- Closes the front of a contactor's moving contact carrier for life. It keeps four contact bridges and their springs in, and must leave no creepage path over the partitions between poles (690 V, 10 mm).
- Datum: left end, front face and centre line of the carrier's bar; x right, y back, z up, mm.
- Bar: glass-filled PBT, 34 long, 7.2 high. Poles at x 0, 8.7, 17.4, 26.1.
- From each pole: bridge window x 0.95–3.35; spring pocket x 2–6.75, z ±1.75. Bridge edge y 2 inside the bar, y 1.3 outside it; spring y 2.5.
- Partitions at the last three poles: right face x 0.95 from the pole, z ±7.4, front y 0.
- Tab stem passing forward: x 24.2–26.95, z ±2.7.
- Fixed housing wall at y −1.
- Moves 3 mm sideways, 500,000 times, beside small arcs at 55 °C.
- Quantity: 300,000 a year.

The cover is injection-moulded in PBT-GF30 V0, because it is ultrasonically welded to a carrier of glass-filled PBT and like plastics fuse.

Only 1 mm lies between the bar and the fixed wall. A 0.8 mm plate leaves 0.2 mm to slide past it. An opening lets the tab's stem through with about 0.1 mm at each side, once the stem's right face is moved as asked below.

Behind the plate, four pads end 0.2 mm in front of the bridges and guide their edges. Beside each pad a plug fills the mouth of the spring pocket and stops 0.2 mm short of the spring. The plugs' sides are also weld joints. Solid, they would make lumps 3.1 mm thick, so each is cored 1.8 mm deep from the front.

Three ears, 15 mm high, overlap the partitions' sides by 0.8 mm. They are welded along that face, since an open seam would still be a creepage path. They end 0.5 mm in front of the bridges' wide ends.

The program shows both kinds of joint as moulded, with 0.2 mm of melt stock on the upper and lower side of each plug, and on the left face of each ear. Plugs 3.5 mm high in a pocket 3.5 mm high would only touch its walls and not weld, so they are 3.9 mm high. The last ear's face comes to x 26.85 and would foul the tab's stem, which reaches x 26.95. So the carrier's designer is asked to move the stem's right face 0.2 mm left, to x 26.75, which keeps 0.1 mm free. The opening is drawn for the moved stem, and the cover won't go on over a stem that still reaches x 26.95.

CAD program (build123d, mm):

```python
"""Carrier cover. The brief's datum lies at x -17.4, y 16.2, z 0 here; the axes point the same way."""

from build123d import *

WALL, DRAFT, PLAY = 1.2, 0.5, 0.2
PITCH = 8.7
POLES = [PITCH * i for i in (-2, -1, 0, 1)]
DECK = (14, 15.2)
GAP = 2
LIFT = 1.3
STRIP = 1
SEAT_W = 7.2
TIP_T = 0.7
TIP_Y = 20.2
LEG_X = (PLAY - SEAT_W / 2, PLAY - SEAT_W / 2 + STRIP)
BRIDGE_X = LEG_X[1] + 2 * TIP_T + GAP
WAIST_W = 4
TAB_H = 5.4
BAR_H = 7.4
BAR_Y = 16.2
SLOT_X, POCKET_END, POCKET_H = (BRIDGE_X - 0.05, BRIDGE_X + STRIP + LIFT + 0.05), 6.7, 3.5
BAR_X = (POLES[0], POLES[-1] + POCKET_END + WALL)
PARTITION_H = 15
EAR_END = 17
MELT = 0.2
STEM_X = (POCKET_END, PITCH + BRIDGE_X - 0.15 - MELT)  # the carrier's stem, moved left to clear the last ear's melt stock
LID_X = (BAR_X[0] + 0.5, BAR_X[1] - 0.1)
CONTACT_SPRING = (0.35, 3, 6, 5.7, POCKET_END - BRIDGE_X - STRIP)
CUT = Mode.SUBTRACT


def about(size, middle=0):
    return middle - size / 2, middle + size / 2


def sides(axis, mirror):
    return (1, -1) if axis in mirror else (1,)


def block(x, z, y, at=(0,), mirror="", mode=Mode.ADD, draft=DRAFT, radius=0):
    """A drafted block or pocket over x and z, from its root y[0] to its tip y[1]; repeated at each x of `at` and mirrored in x or z."""
    way = 1 if y[1] > y[0] else -1
    with BuildSketch(Plane((0, y[0], 0), x_dir=(1, 0, 0), z_dir=(0, way, 0))) as root:
        with Locations([(a + i * sum(x) / 2, -way * k * sum(z) / 2) for a in at for i in sides("x", mirror) for k in sides("z", mirror)]):
            Rectangle(x[1] - x[0], z[1] - z[0])
        if radius:
            fillet(root.vertices(), radius)
    extrude(root.sketch, abs(y[1] - y[0]), taper=draft, mode=mode)


with BuildPart() as lid:
    y = (BAR_Y, DECK[1] + PLAY)
    block(LID_X, about(BAR_H - PLAY), y)
    block((STEM_X[0], STEM_X[1] + 0.1), about(TAB_H + PLAY), y[::-1], mode=CUT)
    # Pads guide the bridges' front edges. Cored plugs shut the springs' pockets, and are the shear joints of the ultrasonic weld, with melt stock above and below
    block((SLOT_X[0] + 0.1, SLOT_X[1] - 0.1), about(BAR_H - 2 * PLAY), (BAR_Y, TIP_Y - WAIST_W / 2 - PLAY), POLES)
    block((SLOT_X[1] - 0.5, POCKET_END - 0.1), about(POCKET_H + 2 * MELT), (BAR_Y, TIP_Y - WAIST_W / 2 - PLAY), POLES)
    block((SLOT_X[1] + 0.1, POCKET_END - 0.2), about(POCKET_H - 1), (BAR_Y, TIP_Y - CONTACT_SPRING[1] / 2 - PLAY), POLES)
    # Ears, shear-welded along each partition, shut the creepage path between the poles; as moulded, with melt stock on their left faces
    for end in (y[1], EAR_END):
        block((SLOT_X[0] - MELT, SLOT_X[1]), about(PARTITION_H), (BAR_Y, end), POLES[1:])
    block((SLOT_X[0] + 1, POCKET_END - 1), about(POCKET_H / 2), (y[1], BAR_Y + 1), POLES, mode=CUT)

result = lid.part
```
